Under each arm of a toy quadcopter a light shines down through a window. This part closes the window and carries the light. Datum: the fixing screw's axis, x along the arm, z = 0 on the seat inside the arm; mm.

- Window: x 3.4 to 21.6, 6.0 wide, with rounded ends. The part goes in from inside.
- Outside it should follow the arm's slope, from z −4.7 at x 3.5 to z −2.2 at x 21.5.
- The light board, 24 × 5.4 × 0.8, lies on top from x −3 to 21, with two LEDs facing down. It must not turn.
- One 1.4 screw from above holds both.
- It must let the light out and stand knocks from below.
- 400,000 a year.

The part must be clear and take knocks, so I mould it in polycarbonate.

It is a cup with a flange. The cup fills the window with about 0.1 mm a side at the flange, and its sloping bottom carries on the arm's skin. Its walls are 1.1 mm, and the hollow inside leaves room for the LEDs.

The flange is 7.8 mm wide and rests on the seat all round the window, so a pull can't draw the part out. A knock from below is taken by the screw. At one end it runs on to x −3 as a tab with a 1.6 mm hole, where the single screw clamps board and lens together.

One screw alone would let the board swing. Two lips, 8 mm long and as high as the board is thick, stand beside it with 0.1 mm of play and keep it in line.

The part in FreeCAD (millimetres):

```python
"""Lens. The brief's datum lies at x = -50.5, y = 0, z = 65.2 here; the axes point the same way."""

import math
import FreeCAD as App
import Part
from FreeCAD import Vector

SCREWS = {1.7: (3.2, 1.4, 3.5, 1.9, 1.3), 1.4: (2.7, 1.15, 3.0, 1.6, 1.1), 1.2: (2.3, 1.0, 2.6, 1.3, 1.0)}
LENS_IN, LENS_OUT, LENS_HALF, LENS_WALL, LENS_RIM, LENS_SEAT, LENS_LOW = -47, -29, 2.9, 1.1, 1, 65.2, (60.5, 63)
LIGHT_SCREW_X = -50.5
LIGHT_IN = -53.5
LIGHT_THICK = 0.8


def tan(degrees):
    return math.tan(math.radians(degrees))


def rounded_rectangle(x0, x1, y0, y1, z, radius):
    """A closed wire at the height z, with its corners rounded."""
    centres = [
        Vector(x1 - radius, y1 - radius, z),
        Vector(x0 + radius, y1 - radius, z),
        Vector(x0 + radius, y0 + radius, z),
        Vector(x1 - radius, y0 + radius, z),
    ]
    arcs = [Part.makeCircle(radius, c, Vector(0, 0, 1), 90 * i, 90 * (i + 1)) for i, c in enumerate(centres)]
    edges = []
    for i, arc in enumerate(arcs):
        following = arcs[(i + 1) % 4]
        edges += [arc, Part.makeLine(arc.Vertexes[-1].Point, following.Vertexes[0].Point)]
    return Part.Wire(edges)


def block(x0, x1, y0, y1, tip, foot, draft, corner):
    """A rib or pocket: x0 to x1 and y0 to y1 at the height tip, and wider by its draft toward foot."""
    more = abs(foot - tip) * tan(draft)
    tip_wire = rounded_rectangle(x0, x1, y0, y1, tip, corner)
    foot_wire = rounded_rectangle(x0 - more, x1 + more, y0 - more, y1 + more, foot, corner + more)
    return Part.makeLoft([tip_wire, foot_wire], True, True)


def lens_block(more, tip, foot, draft):
    return block(LENS_IN - more, LENS_OUT + more, -LENS_HALF - more, LENS_HALF + more, tip, foot, draft, LENS_HALF + more - 0.3)


def lens_cup(wall):
    """The lens under its flange; its bottom follows the slope of the arm."""
    slope = (LENS_LOW[1] - LENS_LOW[0]) / (LENS_OUT - LENS_IN)
    x0, x1, y, low = LENS_IN - 1, LENS_OUT + 1, -LENS_HALF - 1, LENS_LOW[0] - 5
    below = Part.Face(Part.makePolygon([
        Vector(x0, y, low),
        Vector(x1, y, low),
        Vector(x1, y, LENS_LOW[1] + wall + slope),
        Vector(x0, y, LENS_LOW[0] + wall - slope),
        Vector(x0, y, low),
    ])).extrude(Vector(0, -2 * y, 0))
    return lens_block(-wall - 0.05, LENS_LOW[0] - 1, LENS_SEAT + LENS_WALL + 0.5 * bool(wall), 0.6).cut(below)


top = LENS_SEAT + LENS_WALL
half = LENS_HALF + LENS_RIM

flange = Part.Face(rounded_rectangle(LIGHT_IN, LENS_OUT + LENS_RIM, -half, half, LENS_SEAT, 2)).extrude(Vector(0, 0, LENS_WALL))
flange = flange.cut(Part.makeCylinder(SCREWS[1.4][3] / 2, LENS_WALL + 2, Vector(LIGHT_SCREW_X, 0, LENS_SEAT - 1)))

# these lips keep the light board in line
lips = [
    Part.makeBox(8, LENS_WALL, LIGHT_THICK, Vector((LENS_IN + LENS_OUT) / 2 - 4, y, top))
    for y in (half - LENS_WALL, -half)
]

lens = lens_cup(0).multiFuse([flange] + lips).removeSplitter()
lens = lens.cut(lens_cup(LENS_WALL)).removeSplitter()

result = lens
Part.show(result)
```
